Users set the speed of a laboratory evaporator by turning a potentiometer through 300° against 0.01 N m, sometimes with gloves on, and 4,000 knobs are needed a year. Measured from the front of the panel, the 6 mm shaft ends at 17 mm and is flattened by 1.5 mm over its last 10 mm, while a threaded bush 7 mm across reaches 4 mm and its nut is 10 mm across flats. Scale marks on the panel begin 19 mm from the axis, and at mid travel, when the knob should point straight up, the shaft's flat faces down.

The knob must be easy to grip, show its setting and stay on a plain shaft without a screw. It is moulded in ABS as a hollow cap with 2.4 mm walls, even enough to cool without deep sink marks.

At the rim it is 36 mm across, so its edge ends 1 mm short of the scale. The torque then asks only 10 / 18 = 0.6 N at the rim. Twenty shallow flutes give wet or gloved fingers a hold, and they lean with the 3° draft so that the knob leaves the mould straight.

Inside, a 9 mm boss starts 10 mm from the panel, clear of bush and nut and wholly on the flattened part of the shaft. Its D-shaped bore is 6.3 mm across, with two small ribs that are crushed by 0.15 mm at its mouth and, because of the draft, by 0.21 mm at its bottom as the knob is pushed on. The shaft's end meets the bottom of the bore and holds the rim 1 mm off the panel.

A groove 0.4 mm deep in the top, opposite the flat, is the pointer.

The model, in OpenSCAD:

```openscad
// Speed knob. z = 0 is the rim, 1 mm in front of the panel, and z points away from the panel; at mid travel +y points down.

$fn = 96;

eps = 0.01;

SPEED_KNOB = [36, 0, 20];
KNOB_WALL = 2.4;


module knob_body(d, z0, z1, inset) {
    radius = inset > 0 ? 0.8 : 2.8;
    foot = inset > 0 ? z0 - eps : z0;
    low = z0 - 5;
    top = z1 - inset;
    r_low = d / 2 - inset + (z0 - low) * tan(3);
    r_top = d / 2 - inset - (top - z0) * tan(3);
    rotate_extrude()
        intersection() {
            offset(r = radius) offset(delta = -radius)
                polygon([[-r_low, low], [r_low, low], [r_top, top], [-r_top, top]]);
            translate([0, foot]) square([d, top - foot + 1]);
        }
}


module knob_shell(d, z0, z1, flutes) {
    difference() {
        knob_body(d, z0, z1, 0);
        knob_body(d, z0, z1, KNOB_WALL);
        for (i = [0 : flutes - 1])
            rotate([0, 0, (i + 0.5) * 360 / flutes])
                translate([d / 2 + 2, 0, z0 - 1])
                    rotate([0, -3, 0])
                        cylinder(d = 5, h = (z1 - z0 + 2) / cos(3));
    }
}


// A boss on the z axis that widens upward by draft degrees, its root rounded at the ceiling.
module boss(d, z0, z1, ceiling, draft, radius = 0.8) {
    zc = ceiling - radius;
    rc = d / 2 + (zc - z0) * tan(draft) + radius / cos(draft);
    steps = 24;
    rotate_extrude()
        polygon(concat(
            [[0, z0], [d / 2, z0]],
            [for (i = [0 : steps])
                let (a = 180 - draft - i * (90 - draft) / steps)
                [rc + radius * cos(a), zc + radius * sin(a)]],
            [[rc, z1], [0, z1]]
        ));
}


// 6 mm D shaft
module shaft_hole(depth, taper) {
    slope = tan(taper);
    difference() {
        translate([0, 0, -eps])
            cylinder(h = depth + eps, r1 = 3.15 + eps * slope, r2 = 3.15 - depth * slope);
        translate([0, 1.55, 0])
            rotate([taper, 0, 0])
                translate([-4, 0, -1]) cube([8, 4, depth + 2]);
        // crush ribs
        for (a = [230, 310])
            rotate([0, 0, a])
                translate([3.45, 0, -1])
                    cylinder(h = depth + 2, r1 = 0.6 - slope, r2 = 0.6 + (depth + 1) * slope);
    }
}


difference() {
    union() {
        knob_shell(SPEED_KNOB[0], SPEED_KNOB[1], SPEED_KNOB[2], 20);
        boss(9, 9, 18, SPEED_KNOB[2] - KNOB_WALL, 1);
    }
    translate([0, 0, 9]) shaft_hole(7, 0.5);
    // pointer
    translate([0, -11, SPEED_KNOB[2] - 0.4])
        linear_extrude(height = 0.4 + eps)
            hull()
                for (y = [-2.9, 2.9])
                    translate([0, y]) circle(d = 1.2);
}
```
